- Closes the gap behind the top of a biosafety cabinet's sliding window, so that air does not pass between the work area and the space above.
- Datum: the flat steel face behind the glass, leaning back 10 degrees, and that face's lower edge. The face is about 57 mm high, but only its lowest 29 mm are free: above that stand two studs, and a cover that rests on them.
- The back of the glass is 11 mm in front of it. The glass slides 560 mm up and down along the slope. When it is shut, its top edge is only 30 mm above the datum edge, and the seal must still touch it.
- At each side it meets an upright seal; these are 1,241 mm apart. Each has a flat side up to 7.5 mm from the steel face. From there its own lip leans away from this seal, and meets the glass about 9 mm farther out.
- Moving the window may take 25 N in all. This seal may add about 3 N, in either direction, and must not grab.
- Wiped with 70% ethanol, or with bleach and then rinsed; 5 to 40 °C.
- 2,000 a year, one per cabinet.

A seal that drags on glass in both directions needs a soft lip, not a squeezed block. The section is constant, so it is extruded in EPDM, which takes ethanol and diluted bleach, and cut to 1,259 mm. A bent blade, pushed through along the slope, then trims both ends to shape.

An 18 x 2 mm foot is bonded to the steel face, with its top edge 27 mm above the datum edge. From its top edge a lip slopes down and outward, thinning from about 1.9 mm to 1.1 mm. Left free, it would reach 13.5 mm from the face. The glass is at 11 mm, so it bends the lip back 2.5 mm, which also takes up some waviness in sheet and glass. I estimate that it presses with 3 N over its whole length, to be tested.

The lip stands about 62 degrees off square to the glass. Rising glass pushes against its tip, and a steeper lip could jam like a prop. At this angle that would take a friction coefficient of 1.9.

Because the lip points down, it touches the glass about 25 mm below the top edge of the shut window.

Square ends would leave the two corners open. Beyond each end, the upright seal's lip leans away and leaves a three-cornered hole against the glass, 3.5 mm high and 9 mm wide, or about 16 mm². So the outer part of this lip, next to the glass, runs on for 9 mm at each end, as an ear that lies over the upright seal's lip. Up to 7.5 mm from the steel face the seal is 1,241 mm long and meets the upright seals' flat sides. The upright seals are bonded on first.

The ear's edge toward the steel face stands 7.5 mm from that face at its root and 13 mm at its end. I estimate that the glass bends it back by 0.6 mm at the root, 1.4 mm halfway and 2.3 mm at the end, to about 6.9, 8.9 and 10.7 mm. The upright seal's lip lies at about 7.5, 9.3 and 11 mm there, so the ear presses 0.3 to 0.6 mm into it and closes the hole. By their length the two ears add 3 N x 18 / 1,241, or 0.04 N. Pinched between glass and lip they press harder, perhaps with 0.2 N. Their fit and drag are to be tested together with the lip.

The part in OpenSCAD (millimetres):

```openscad
// Wiper. Seals the gap behind the pane. Its lip lies 60 degrees off square, so it wedges neither way
// Origin: the middle of the foot's top edge, on the steel face, 27 mm above the datum edge
// x runs along the seal, y up the slope and z toward the glass

$fn = 96;

PANE_T = 6;
PANE_N = 14;
WIPER_U = 620.5;
WIPER_PRELOAD = 2.5;
FILLET_R = 0.5;
EAR_L = 9;  // the lip runs on over the upright seals' lips and closes the corners
EAR_EDGE = [7.5, 13];  // distance from the steel face to the ear's near edge, at its root and its end

tip = PANE_N - PANE_T / 2 + WIPER_PRELOAD;

// Arc of radius r that rounds the corner p on the way from a to b
function rounded(a, p, b, r) =
    let (
        d1 = (p - a) / norm(p - a),
        d2 = (b - p) / norm(b - p),
        turn = atan2(cross(d1, d2), d1 * d2),
        side = sign(turn),
        centre = p - d1 * r * tan(abs(turn) / 2) + side * r * [-d1[1], d1[0]],
        start = atan2(d1[1], d1[0]) - side * 90,
        steps = ceil($fn * abs(turn) / 360)
    )
    [for (i = [0:steps])
        let (angle = start + turn * i / steps)
        centre + r * [cos(angle), sin(angle)]];

module section() {
    polygon(concat(
        [[-18, 0], [0, 0]],
        rounded([0, 0], [0, 2], [-21.5, tip], FILLET_R),
        [[-21.5, tip], [-22, tip - 1]],
        rounded([-22, tip - 1], [-4, 2], [-18, 2], FILLET_R),
        rounded([-4, 2], [-18, 2], [-18, 0], FILLET_R)
    ));
}

module wiper() {
    difference() {
        rotate([90, 0, 90])
            linear_extrude(height = 2 * (WIPER_U + EAR_L), center = true)
                section();
        // Trims each end to its ear
        for (side = [-1, 1])
            rotate([90, 0, 0])
                linear_extrude(height = 60, center = true)
                    polygon([
                        [side * WIPER_U, -1],
                        [side * WIPER_U, EAR_EDGE[0]],
                        [side * (WIPER_U + EAR_L), EAR_EDGE[1]],
                        [side * (WIPER_U + EAR_L + 1), EAR_EDGE[1]],
                        [side * (WIPER_U + EAR_L + 1), -1]
                    ]);
    }
}

wiper();
```
